On a small indoor robot each drive tyre pokes up through an open-ended slot in the edge of the deck, beside circuit boards that must be kept from the dirt it throws. Take the deck's top as z 0, the slot's inner edge as y 0 with y outward, and the wheel's centre line as x 0: the slot is 90 mm long, the tyre is 84 mm across and reaches from y 3 to y 29, and its axle lies at z −31.5 and moves 2.3 mm up and down. M4 nuts wait in the deck at x ±30, y −7, and the body's outer cover stands at y 30.7. Inside that cover the body's skirt comes up from below to z 8.5, with its inner face at y 27.7 and an opening 88 mm wide for the wheel, centred on x 0. The piece carries no load; 2,400 are needed a year.

At the top of its travel the tyre stands 42 + 2.3 − 31.5 = 12.8 mm above the deck. A low hood is enough, moulded in ABS with 2 mm walls.

Its roof is a single arc, 96 mm long at the deck and 18 mm high. That leaves 3.2 mm over the tyre, and the ends land on the deck just beyond the slot. The inner wall stands at the slot's edge, about 2.5 mm from the tyre, and leans 1° for the mould.

The outer side needs no wall, because the robot's cover all but closes it. The roof reaches y 29, as far out as the tyre. If it stopped at y 27, the tyre's outer 2 mm would run bare under a gap of nearly 4 mm and could throw dirt up through it toward the boards. At y 29 it still leaves 1.7 mm to the cover, so the two cannot rub. The roof's outer 2 mm are cut off beyond x ±42: at the hood's full length, to x ±48, their feet would run 1.3 mm into the skirt, whose opening ends at x ±44. The tyre rises above the deck only between about x ±30, so it stays covered. 

Two flat ears on the board side take the M4 screws, out of the tyre's way. The hood is symmetrical about x 0, so one piece serves both sides.

The part in FreeCAD (millimetres):

```python
"""Wheel arch. Here y 0 is the board-side face of the inner wall at its foot, which stands 1.5 mm to the board side of the slot's edge: the brief's y is this y less 1.5."""

import FreeCAD as App
import Part
from FreeCAD import Vector

DRAFT = 1
ARCH_HALF = 48
ARCH_H = 18
ARCH_W = 30.5
ARCH_BROW = (42, 2)  # the roof's outer strip, which stands in the skirt's opening: half its length, and its width
ARCH_WALL = 2
ARCH_EAR, ARCH_SCREW = (12, 10), (30, -5.5)
SHEET_T = 2
CLEAR = {3: 3.4, 4: 4.5, 5: 5.5, 6: 6.6, 10: 10.5}  # clearance holes


def arch_body(inset=0.0, width=ARCH_W):
    """The wheel arch as a full block on z = 0, from its inner wall at y = 0 outward; with the wall as inset, the room in it."""
    radius = (ARCH_HALF ** 2 + ARCH_H ** 2) / (2 * ARCH_H)
    circle = Part.makeCircle(radius - inset, Vector(0, ARCH_H - radius, 0))
    disc = Part.Face(Part.Wire([circle]))
    disc.rotate(Vector(0, 0, 0), Vector(1, 0, 0), 90)
    body = disc.extrude(Vector(0, width, 0))

    # the inner wall leans outward by the draft
    size = 4 * ARCH_HALF
    keep = Part.makeBox(2 * size, size, 2 * size, Vector(-size, 0, -size))
    keep.Placement = App.Placement(Vector(0, inset, 0), App.Rotation(Vector(1, 0, 0), -DRAFT))
    body = body.common(keep).Solids[0]

    wall = min(body.Faces, key=lambda f: f.CenterOfMass.y)
    body = body.makeFillet(3 - inset, wall.Edges)
    return body.common(Part.makeBox(2 * size, 2 * size, size, Vector(-size, -size, 0)))


def make_wheel_arch():
    length, width = ARCH_EAR
    ears = []
    for x in (-ARCH_SCREW[0], ARCH_SCREW[0]):
        ear = Part.makeBox(length, 2 * width, SHEET_T, Vector(x - length / 2, -width, 0))
        corners = [e for e in ear.Edges if abs(e.Length - SHEET_T) < 1e-6]
        ears.append(ear.makeFillet(3, corners))
    arch = arch_body().multiFuse(ears).removeSplitter()
    arch = arch.cut(arch_body(ARCH_WALL))

    for x in (-ARCH_BROW[0] - ARCH_HALF, ARCH_BROW[0]):  # room for the skirt beside its opening
        arch = arch.cut(Part.makeBox(ARCH_HALF, 2 * ARCH_BROW[1], 2 * ARCH_H,
                                     Vector(x, ARCH_W - ARCH_BROW[1], -ARCH_H)))
    for x in (-ARCH_SCREW[0], ARCH_SCREW[0]):
        arch = arch.cut(Part.makeCylinder(CLEAR[4] / 2, 3 * SHEET_T, Vector(x, ARCH_SCREW[1], -SHEET_T)))
    return arch.removeSplitter()


result = make_wheel_arch()
Part.show(result)
```
